- Holds up to four microscope objectives and turns by hand to bring one into the light path.
- Datum: the point where all objective axes meet, on the turret's axis; distances run down that axis.
- A fixed nosepiece ends at 76 mm. The turret turns below it without touching.
- It runs on two bearings of 8 x 16 x 5 mm on a fixed 8 mm screw. Their outer faces lie at 78 and 96 mm; the screw's 13 mm head reaches from 98 to 103.5 mm.
- Objectives: thread 26 mm x 36 tpi, 5 mm long, bodies up to 34 mm. Their axes lean 18 degrees from the turret's, 90 degrees apart, with shoulders 103.5 mm from the datum along each.
- A 20 mm light beam follows each axis.
- A hardened detent ring, 82 x 98 x 3 mm, lies flush in the upper face.
- Load: 0.75 kg, the weight of the three objectives fitted; a plug closes the fourth seat. The image must stay centred after each turn.
- 120 a year.

Centring decides how this part is made. It is turned from aluminium and bored for both bearings at once; then all four objective seats are cut on five axes in one set-up.

The upper face stops 0.4 mm below the nosepiece. A lip 1.6 mm thick with a 14 mm hole holds the upper bearing's outer ring. Below it the 16 mm bore is open, so both bearings go in from one end and the screw's head disappears inside.

The underside slopes at 18 degrees, parallel to the objective shoulders. Each 35 mm seat therefore cuts in only 1.5 mm along the slope, and about 0.1 mm at its two sides. The 104 mm diameter leaves 3 mm of wall outside the detent ring and about as much outside the seats. The ring's groove is 0.04 mm wider on each side, room for adhesive while the ring is turned to centre an objective. Black anodising keeps stray light down.

CAD program (build123d, mm):

```python
"""Turret. The origin is the datum and z runs up, so distances down the axis are negative here."""

import math
from collections import namedtuple
from build123d import *

DOWEL_GRIP = 0.02  # a hole that keeps a dowel is so much smaller; the bearings' bore is smaller by half of it
BOND_PLAY = 0.04  # room for the retaining compound in a bonded seat


class Span(namedtuple("Span", "lo hi")):
    mid = property(lambda self: (self.lo + self.hi) / 2)
    size = property(lambda self: self.hi - self.lo)


light_bore = 20
turret_tilt, objective_reach = 18, 103.5
nose_z = Span(-76, -63)
turret_d = 104
turret_rim_z = -93.5
turret_boss_r = 14
turret_screw, objective_thread, objective_seat_d = (8, 25, 6, 11, 13, 5.5), (26, 0.706, 5), 35  # objective thread 26 mm x 36 tpi
turret_bearing, turret_washer_t, turret_lip_d = (8, 10.6, 16, 5), 2, 14  # two 688 bearings; spacer and sleeve between their rings are matched for preload
turret_pilot = 3
turret_gap = 0.4
turret_top, turret_screw_z = nose_z.lo - turret_gap, nose_z.lo + turret_pilot
turret_bearing_z = Span(turret_screw_z - turret_screw[1] + turret_washer_t, nose_z.lo - turret_washer_t)
detent_r = 45
detent_ring = (8, 3)  # the ball runs on a hardened ring, which is bonded in with an objective centred


def station(angle):
    """An objective's shoulder, in the turret's frame."""
    return Rot(0, 0, angle) * Rot(-turret_tilt, 0, 0) * Pos(0, 0, -objective_reach)


def turned(*profile, mode=Mode.ADD):
    """A profile of (diameter, z), revolved about z."""
    with BuildSketch(Plane.XZ) as half:
        Polygon(*[(d / 2, z) for d, z in profile], align=None)
    revolve(half.sketch, Axis.Z, mode=mode)


def boss(d, z0, z1, *frames, mode=Mode.ADD):
    """A cylinder along the z axis of each frame."""
    with Locations(*[at * Pos(0, 0, (z0 + z1) / 2) for at in frames or [Location()]]):
        Cylinder(d / 2, abs(z1 - z0), mode=mode)


def bore(d, z0, z1, *frames):
    boss(d, z0, z1, *frames, mode=Mode.SUBTRACT)


def groove(radius, width, z0, z1):
    turned((2 * radius - width, z0), (2 * radius + width, z0), (2 * radius + width, z1), (2 * radius - width, z1), mode=Mode.SUBTRACT)


top, (thread, _, depth) = turret_top, objective_thread
tip = turret_rim_z - (turret_d / 2 - turret_boss_r) * math.tan(math.radians(turret_tilt))
stations = [station(90 * k) for k in range(4)]
with BuildPart() as disc:
    turned((0, top), (turret_d, top), (turret_d, turret_rim_z), (2 * turret_boss_r, tip), (0, tip))
    bore(turret_lip_d, tip, top)
    bore(turret_bearing[2] - DOWEL_GRIP / 2, tip, turret_bearing_z.hi)
    bore(objective_seat_d, -5, 0, *stations)
    bore(thread, 0, depth + 2, *stations)
    bore(light_bore, 0, 35, *stations)
    groove(detent_r, detent_ring[0] + 2 * BOND_PLAY, top - detent_ring[1], top)

result = disc.part
```
